Under a drone's cargo box hangs a round drum, open at the bottom. This part closes it and carries two instruments.

Datum: the drum's axis, at its open rim, 118 mm above the ground. The drum is 285 mm across outside. It has M3 nuts in its wall, 5.5 mm above the rim, at 0, 90 and 180 degrees.

- A radar altimeter looks straight down at x = 75, y = -90. It has an M12 stud, a flange 42 mm across, and stands 7 mm below the surface that it sits on.
- A service socket with an M12 stud faces out at -70 degrees. Its inner nut, 21 mm across, must stay below the drum's rim.

Nothing may come closer to the ground than 75 mm. Grit, spray and grass. 60 a year.

A round, shallow cup in small numbers is a job for spinning, which needs only a simple former. I use 1.5 mm 5052, which forms well and stands up to spray.

The cup goes over the drum, clear of the nuts inside. Its inside is 285.4 mm, 0.2 mm clear all round, and its height is 37 mm: 11 mm overlaps the drum and 26 mm hangs below. The altimeter's face then stands 118 - 26 - 7 = 85 mm above the ground.

The cup's rim faces up, so water that runs down the drum gets into the 0.2 mm gap and on into the pan. Once the pan is screwed on, this gap must be closed all round with a bead of neutral-cure silicone.

The corner has a 4 mm inner radius. That leaves a flat floor out to 138.7 mm from the axis, just enough for the altimeter's flange, which reaches 138.2 mm. The service hole is 15 mm up the wall, so its nut ends half a millimetre under the drum's rim.

Both instrument holes are 12.5 mm, and three 3.4 mm holes at 31.5 mm meet the drum's nuts. The 8 mm hole in the middle centres the blank for spinning, and stays open to drain what water still gets in.

The part in build123d (millimetres):

```python
"""Base pan, about the drum's axis. z points up from the underside of the pan's floor, which lies 26 mm below the drum's rim."""

from math import cos, radians, sin
from build123d import *

def face(at, out):
    """A place on a face, with its z pointing out of the metal."""
    return Location(Plane(origin=at, z_dir=out))


def around(radius, angles, z=0):
    return [(radius * cos(radians(a)), radius * sin(radians(a)), z) for a in angles]


def radial(radius, angles, z):
    return [face(at, (at[0], at[1], 0)) for at in around(radius, angles, z)]


UP, DOWN = (0, 0, 1), (0, 0, -1)
CLEAR = {3: 3.4, 4: 4.5, 5: 5.5, 6: 6.6, 12: 12.5}
DRUM_D = 285
PAN_H = 37
SPUN_T = 1.5
SPUN_R = 4
SPUN_PLAY = 0.2
PAN_SCREW_Z = 31.5
PAN_ANGLES = (0, 90, 180)
SERVICE_ANGLE, SERVICE_Z, RADAR_XY = -70, 15, (75, -90)


def outline(points, plane=Plane.XY, corner=0):
    with BuildSketch(plane) as sketch:
        with BuildLine():
            Polyline(*points, close=True)
        make_face()
        if corner:
            fillet(sketch.vertices(), corner)
    return sketch.sketch


def drill(places, d, depth, above=0):
    with Locations(*(p * Pos(0, 0, above) for p in places)):
        Cylinder(d / 2, depth + above, align=(Align.CENTER, Align.CENTER, Align.MAX), mode=Mode.SUBTRACT)


def on(points, z, out=UP):
    return [face((p[0], p[1], z), out) for p in points]


def cup(d, height):
    """A spun cup that stands on its floor."""
    r = d / 2
    with BuildSketch(Plane.XZ) as wall:
        add(outline([(0, 0), (r, 0), (r, height), (r - SPUN_T, height), (r - SPUN_T, SPUN_T), (0, SPUN_T)]))
        for inset, radius in ((0, SPUN_R + SPUN_T), (SPUN_T, SPUN_R)):
            fillet(wall.vertices().sort_by_distance((r - inset, inset, 0))[0], radius)
    revolve(wall.sketch, Axis.Z)


PAN_D, SPUN_HOLE = DRUM_D + 2 * (SPUN_T + SPUN_PLAY), 8
PAN_SCREWS, SERVICE_PORT = radial(PAN_D / 2, PAN_ANGLES, PAN_SCREW_Z), radial(PAN_D / 2, [SERVICE_ANGLE], SERVICE_Z)

with BuildPart() as part:
    cup(PAN_D, PAN_H)
    drill(on([(0, 0)], 0, DOWN), SPUN_HOLE, SPUN_T)
    drill(on([RADAR_XY], 0, DOWN), CLEAR[12], SPUN_T)
    drill(PAN_SCREWS, CLEAR[3], 4, above=1)
    drill(SERVICE_PORT, CLEAR[12], 4, above=1)

result = part.part
```
